This body joins hopper, feed floor and stand of an outdoor tennis ball feeder, lets out balls of up to 68.6 mm, and must drain rain. Heights are from its lower edge, bearings about its axis, front at 270 degrees. The stand's neck, 265.6 across, enters 24 mm from below and locks to a cover whose four posts carry the feed floor; the hopper's equal neck rests at 169 on the feed floor's wall, pinned by M4 screws at height 178 and bearings 90, 210 and 330. The feed floor stands at 81 on a ring 250 to 254 across, with four screws at radius 114 from 30 degrees on, and the ring has a notch for a key at bearing 90, 2.4 wide and 6.5 high; its ball sill is at 92. A guard under 100 N hangs on two pairs of M4 screws, 12.5 apart and slanting 40 degrees, centred 21 degrees each side of front at 148.5. A switch plate with a 42.6 x 24.6 lip and screws 51 apart sits at the rear, at 53. Yearly need: 10,000.

Everything meets here, and it stands in the sun, so it is injection moulded in ASA with a 2.5 mm wall. Two cores meet at an inner ledge at height 81, and the bore widens from there by 0.6 degrees both ways, so that each core draws.

Twelve thin ribs at each end centre the necks with 0.6 mm of play, which is easier to correct in the mould than a full bore. Three pockets in the upper collar open upward and hold M4 nuts, so the hopper's screws stay in place when turned back.

The port is 75 mm across, 6.4 mm more than the largest ball, and its lower edge lies about half a millimetre below the ball sill. Flats inside the wall beside it seat the guard. The ledge doubles as a gutter: a dam 7.5 mm high keeps water off the parts below, and two slots, 16 by 4.5 mm, drain it. The seven M4 screw holes for hopper and guard are drilled after moulding.

The model, in build123d:

```python
"""Drum."""

from functools import cache
from math import copysign, cos, radians, sin, tan
from build123d import *

DRAFT_DEG = 0.6
DRAFT = tan(radians(DRAFT_DEG))
FRONT, REAR = 270, 90  # bearings about Z, from +X
NECK_R = 132.8
DRUM_Z, DRUM_H, WAIST_R = 321, 187, 134.2
DRUM_WALL = 2.5
LIP_R, LIP_EDGE_R, SHOULDER_R, SHOULDER_H, LOWER_COLLAR_H, UPPER_COLLAR_H = 141.3, 0.8, 140.2, 2.5, 23, 21
BAND_Z, BAND_H, BAND_R = 84, 12, 135.9
PORT_D, PORT_Z = 75, 129
LUG_R, LUG_H, LUG_ZS = 140, 19, (32, 154.5)
LUG_W, LUG_CORE = 14, (2.6, 12)
STRAKE_AT, STRAKE_R, STRAKE_W = FRONT + 60, 136.1, 3
COLLAR_SCREWS, COLLAR_SCREW_Z = 3, 178
PORT_SCREW_ANGLE, PORT_SCREW_Z, PORT_SCREW_PITCH, PORT_SCREW_SLANT = 21, 148.5, 12.5, 40
LEDGE_Z, LEDGE_T, LEDGE_R, FOOT_R, FOOT_W = 81, 3, 122.4, 107, 17
DAM_R, DAM_H, SCUPPER_X, SCUPPER = 124, 7.5, 92, (16, 4.5)  # the ledge is a gutter that drains outside
DRUM_RIBS, DRUM_RIB_AT, RIB_T, NECK_PLAY = 12, 15, 1.5, 0.6  # the play takes the scatter of the cone's shrinkage
TOWER_W, NUT_AF, NUT_H, NUT_SEAT_R = 10.2, 7, 3.2, 138  # pockets for M4 nuts, ISO 4032
KEY_W, KEY_H, EAR_FLAT = 2, 6, 0.8
PANEL_Y, PANEL_W, PANEL_TOP, PANEL_Z, WINDOW = 135.5, 66, 72, 53, (43, 25)
PLATE_SCREW_PITCH = 51
LINER_R = 124.7
FIXINGS = 4
FIXING_R = 114
DECK_FIXING_AT = 30
GUARD_Z = 500
GUARD_BEND_R = 2
GUARD_FALL = 3
EAR_ANGLE = 22
EAR_W = 26
M4_CLEAR = 4.5
SMALL_CLEAR = 3.2
LARGE_CLEAR = 3.9
UP = (Align.CENTER, Align.CENTER, Align.MIN)
DOWN = (Align.CENTER, Align.CENTER, Align.MAX)


def outline(corners, plane=Plane.XY):
    """A face through (u, v) corners; a third number rounds that corner."""
    with BuildSketch() as sketch:
        Polygon(*[corner[:2] for corner in corners], align=None)
        for u, v, *radius in corners:
            if radius:
                fillet(sketch.vertices().sort_by_distance((u, v, 0))[0], radius[0])
    return plane * sketch.sketch


def turned(corners, start=0, end=360):
    """The solid that (r, z) corners sweep about Z, from one bearing to another."""
    with BuildPart() as part:
        revolve(outline(corners, Plane.XZ.rotated((0, 0, start))), Axis.Z, end - start)
    return part.part


def rib(corners, thick, root, tip):
    """A rib through (x, z) corners, so thick at the height of its root and drafted toward its tip."""
    with BuildPart() as part:
        extrude(outline(corners, Plane.XZ), thick, both=True)
        for side in (1, -1):
            split(bisect_by=Plane((0, side * thick / 2, root), z_dir=(0, side, copysign(DRAFT, tip - root))), keep=Keep.BOTTOM)
    return part.part


def radial(bearing, r, z):
    """A place on the wall: its Z points outward and its Y up."""
    return Rot(0, 0, bearing) * Plane((r, 0, z), x_dir=(0, 1, 0), z_dir=(1, 0, 0)).location


def level_on(face, bearing, z):
    """The place on a flat of the wall that lies at this bearing and height, with its X level."""
    here = face.intersect(Axis((0, 0, z), (cos(radians(bearing)), sin(radians(bearing)), 0)))
    return Plane(here, x_dir=Vector(0, 0, 1).cross(face.z_dir), z_dir=face.z_dir).location


def drum_r(z):
    return WAIST_R + abs(z - LEDGE_Z) * DRAFT


def bore_r(z):
    return drum_r(z) - DRUM_WALL


COLLAR_BEARINGS = [REAR + 360 / COLLAR_SCREWS * k for k in range(COLLAR_SCREWS)]
COLLAR_SEAT_R = LIP_R - (LIP_R - SHOULDER_R) * (DRUM_H - COLLAR_SCREW_Z - 3) / UPPER_COLLAR_H
COLLAR_SEATS = [radial(bearing, COLLAR_SEAT_R, COLLAR_SCREW_Z) for bearing in COLLAR_BEARINGS]
GUARD_TIP = (DRAFT_DEG - GUARD_FALL * sin(radians(EAR_ANGLE))) / cos(radians(EAR_ANGLE))  # so that its ears lean with the wall
GUARD_PLACE = Pos(0, 0, GUARD_Z - DRUM_Z) * Rot(GUARD_TIP, 0, 0)
GUARD_HALVES = {side: Pos(0, 0, -GUARD_BEND_R) * Rot(0, side * GUARD_FALL, 0) * Pos(0, 0, GUARD_BEND_R) for side in (1, -1)}
EAR_R = bore_r(GUARD_Z - DRUM_Z) - EAR_FLAT
EARS = {side: Plane(GUARD_PLACE * half * radial(FRONT + side * EAR_ANGLE, EAR_R, 0)) for side, half in GUARD_HALVES.items()}
EAR_HOLES = [level_on(ear, FRONT + side * PORT_SCREW_ANGLE, PORT_SCREW_Z) * Rot(0, 0, side * PORT_SCREW_SLANT) * Pos(end * PORT_SCREW_PITCH / 2, 0)
             for side, ear in EARS.items() for end in (-1, 1)]
PORT_SEATS = [hole * Pos(0, 0, EAR_FLAT + DRUM_WALL) for hole in EAR_HOLES]
PANEL = radial(REAR, PANEL_Y, PANEL_Z)
PLATE_FIXINGS = [Pos(side * PLATE_SCREW_PITCH / 2, 0) for side in (1, -1)]
DECK_FIXINGS = PolarLocations(FIXING_R, FIXINGS, DECK_FIXING_AT).locations


@cache
def drum_bore():
    """The plain room inside the drum, with the recess behind the rear panel."""
    low, high = LOWER_COLLAR_H - 1.5, DRUM_H - UPPER_COLLAR_H + 1.5
    with BuildPart() as room:
        revolve(outline([
            (0, 0), (LIP_R - DRUM_WALL, 0), (SHOULDER_R - DRUM_WALL, low, 0.6), (bore_r(low + SHOULDER_H), low + SHOULDER_H), (bore_r(LEDGE_Z), LEDGE_Z),
            (bore_r(high - SHOULDER_H), high - SHOULDER_H), (SHOULDER_R - DRUM_WALL, high, 0.6), (LIP_R - DRUM_WALL, DRUM_H), (0, DRUM_H)], Plane.XZ), Axis.Z)
        with BuildSketch(Plane.XY.offset(PANEL_TOP - DRUM_WALL)):
            with Locations((0, PANEL_Y - DRUM_WALL)):
                RectangleRounded(PANEL_W - 2 * DRUM_WALL, 20, 1, align=(Align.CENTER, Align.MAX))
        extrude(amount=DRUM_WALL + 10 - PANEL_TOP, taper=-DRAFT_DEG)
    return room.part


def screw_tower():
    """A pocket in the upper collar that keeps a nut. The screw stays in it, and its tip stands in the hopper's hole as a pin."""
    shoulder, top, face = DRUM_H - UPPER_COLLAR_H, DRUM_H - 2, NECK_R + NECK_PLAY
    floor, back, rest = shoulder + 2, NUT_SEAT_R - NUT_H - 0.1, COLLAR_SCREW_Z - NUT_AF / 2 / cos(radians(30))
    with BuildPart() as tower:
        revolve(outline([
            (face - 0.1, shoulder - 1), (SHOULDER_R - 1, shoulder + 1.5), (SHOULDER_R - 1, top), (face + 0.7, top), (face + 0.1, top - 1.5)], Plane.XZ), Axis.Z)
        add(rib([(LEDGE_R, 0), (LIP_R, 0), (LIP_R, DRUM_H), (LEDGE_R, DRUM_H)], TOWER_W, top, DRUM_H), mode=Mode.INTERSECT)
        lean = (DRUM_H - floor) * DRAFT
        pocket = [(back + 0.05, floor), (NUT_SEAT_R - 0.05, floor), (NUT_SEAT_R - 0.05 + lean, DRUM_H), (back + 0.05 - lean, DRUM_H)]
        add(rib(pocket, NUT_AF + 0.15, floor, 0), mode=Mode.SUBTRACT)
        add(rib([(back - 0.5, floor - 1), (NUT_SEAT_R + 0.5, floor - 1), (NUT_SEAT_R + 0.5, rest), (back - 0.5, rest)], 1.3, floor, top))
    return tower.part


def scuppers():
    """Two slots in the rear half of the wall, from the gutter's floor to the outside."""
    with BuildPart() as slots:
        with BuildSketch(Plane.XZ.offset(-80)):
            with Locations([(side * SCUPPER_X, LEDGE_Z - 0.1) for side in (1, -1)]):
                RectangleRounded(*SCUPPER, 1, align=(Align.CENTER, Align.MIN))
        extrude(amount=-40, taper=-DRAFT_DEG)
        add(drum_bore(), mode=Mode.SUBTRACT)
    return slots.part


drilled = True

low, high = LOWER_COLLAR_H, DRUM_H - UPPER_COLLAR_H
under = LEDGE_Z - LEDGE_T
with BuildPart() as drum:
    # Body, collars and middle band
    revolve(outline([
        (0, 0), (LIP_R, 0, LIP_EDGE_R), (SHOULDER_R, low, 2), (drum_r(low + SHOULDER_H), low + SHOULDER_H, 1), (WAIST_R, LEDGE_Z),
        (drum_r(BAND_Z), BAND_Z), (BAND_R, BAND_Z + 1.2, 1), (BAND_R, BAND_Z + BAND_H - 2, 1.5), (drum_r(BAND_Z + BAND_H), BAND_Z + BAND_H),
        (drum_r(high - SHOULDER_H), high - SHOULDER_H, 1), (SHOULDER_R, high, 1.5), (LIP_R, DRUM_H, LIP_EDGE_R), (0, DRUM_H)], Plane.XZ), Axis.Z)
    # Two lugs on the left
    with BuildSketch(Plane.XZ):
        with Locations([(-LUG_R, z) for z in LUG_ZS]):
            RectangleRounded(12, LUG_H, 1.5, align=(Align.MIN, Align.CENTER))
    extrude(amount=LUG_W / 2, both=True, taper=2)
    with BuildSketch(Plane.XZ.offset(LUG_W / 2 - 2.5)):  # cored from the rear
        with Locations([(-LUG_R + 3.3, z + 0.5) for z in LUG_ZS]):
            Rectangle(*LUG_CORE)
    extrude(amount=-LUG_W, taper=-DRAFT_DEG, mode=Mode.SUBTRACT)
    # Upright rib on the right; its rear flank slopes so that the slide draws off
    strake = [(WAIST_R - 1, -STRAKE_W / 2 - 0.5), (STRAKE_R, -STRAKE_W / 2, 0.5), (STRAKE_R, STRAKE_W / 2, 2), (WAIST_R - 1, STRAKE_W / 2 + 7)]
    extrude(outline(strake, Plane.XY.offset(low).rotated((0, 0, STRAKE_AT))), high - low)
    # Rear panel
    with BuildSketch(Plane.XZ.offset(-PANEL_Y)):
        with Locations((0, PANEL_TOP)):
            RectangleRounded(PANEL_W, PANEL_TOP - low + 4, 3, align=(Align.CENTER, Align.MAX))
    extrude(amount=8, taper=-10)
    add(drum_bore(), mode=Mode.SUBTRACT)
    # Ledge and feet that are screwed to the deck, the feed floor; the dam guides it in, and keeps rain in the gutter
    crest = LEDGE_Z + DAM_H
    add(turned([(LEDGE_R, under), (WAIST_R - 1, under), (WAIST_R - 1, LEDGE_Z), (DAM_R, LEDGE_Z), (DAM_R - 0.1, crest - 1), (DAM_R - 0.7, crest),
                (LEDGE_R + 0.1, crest), (LEDGE_R, LEDGE_Z)]))
    add(scuppers(), mode=Mode.SUBTRACT)
    with BuildSketch(Plane.XY.offset(under)):
        with PolarLocations(FOOT_R, FIXINGS, DECK_FIXING_AT):
            RectangleRounded(LEDGE_R + 6 - FOOT_R, FOOT_W, 3, align=(Align.MIN, Align.CENTER))
    extrude(amount=LEDGE_T)
    gusset = rib([(FOOT_R + 4, under + 1), (FOOT_R + 4, under - 1), (WAIST_R - 1, under - 16), (WAIST_R - 1, under + 1)], RIB_T, under, 0)
    with PolarLocations(0, FIXINGS, DECK_FIXING_AT), GridLocations(0, FOOT_W - 4, 1, 2):
        add(gusset)
    with Locations(DECK_FIXINGS):
        Cylinder(LARGE_CLEAR / 2, DRUM_H, align=UP, mode=Mode.SUBTRACT)
    # Ribs that centre the stand and the hopper, and the deck's key
    neck = NECK_R + NECK_PLAY
    ribs = [
        rib([(neck - 0.2, low + 1), (neck, 8), (neck + 3, 1), (SHOULDER_R - 1, 1), (SHOULDER_R - 1, low - 1)], RIB_T, low, 0),
        rib([(neck - 0.2, high - 1), (neck, DRUM_H - 5), (neck + 1.5, DRUM_H - 2), (SHOULDER_R - 1, DRUM_H - 2), (SHOULDER_R - 1, high + 1)], RIB_T, high, DRUM_H)]
    with PolarLocations(0, DRUM_RIBS, DRUM_RIB_AT):
        add(ribs)
    key = rib([(DAM_R - 1, LEDGE_Z - 1), (DAM_R - 1, LEDGE_Z + KEY_H), (LINER_R + 2, LEDGE_Z + KEY_H), (LINER_R + 2.5, LEDGE_Z - 1)], KEY_W, LEDGE_Z, DRUM_H)
    add(key, rotation=(0, 0, REAR))
    tower = screw_tower()
    with PolarLocations(0, COLLAR_SCREWS, REAR):
        add(tower)
    # Flats for the guard's ears
    with Locations([level_on(ear, FRONT + side * EAR_ANGLE, LEDGE_Z - 1) for side, ear in EARS.items()]):
        Box(EAR_W + 8, high - LEDGE_Z - 0.5, 1.5, align=(Align.CENTER, Align.MIN, Align.MIN))
    # Port
    with Locations(radial(FRONT, LIP_R, PORT_Z)):
        Cone(PORT_D / 2 - 0.1, PORT_D / 2 + 0.1, 17, align=DOWN, mode=Mode.SUBTRACT)
    # Window and screw holes for the switch plate
    with BuildSketch(Plane(PANEL)):
        RectangleRounded(*WINDOW, 2)
        with Locations(PLATE_FIXINGS):
            Circle(SMALL_CLEAR / 2)
    extrude(amount=-2 * DRUM_WALL, mode=Mode.SUBTRACT)
    if drilled:
        with Locations(COLLAR_SEATS + PORT_SEATS):
            Cylinder(M4_CLEAR / 2, 24, mode=Mode.SUBTRACT)

result = drum.part
```
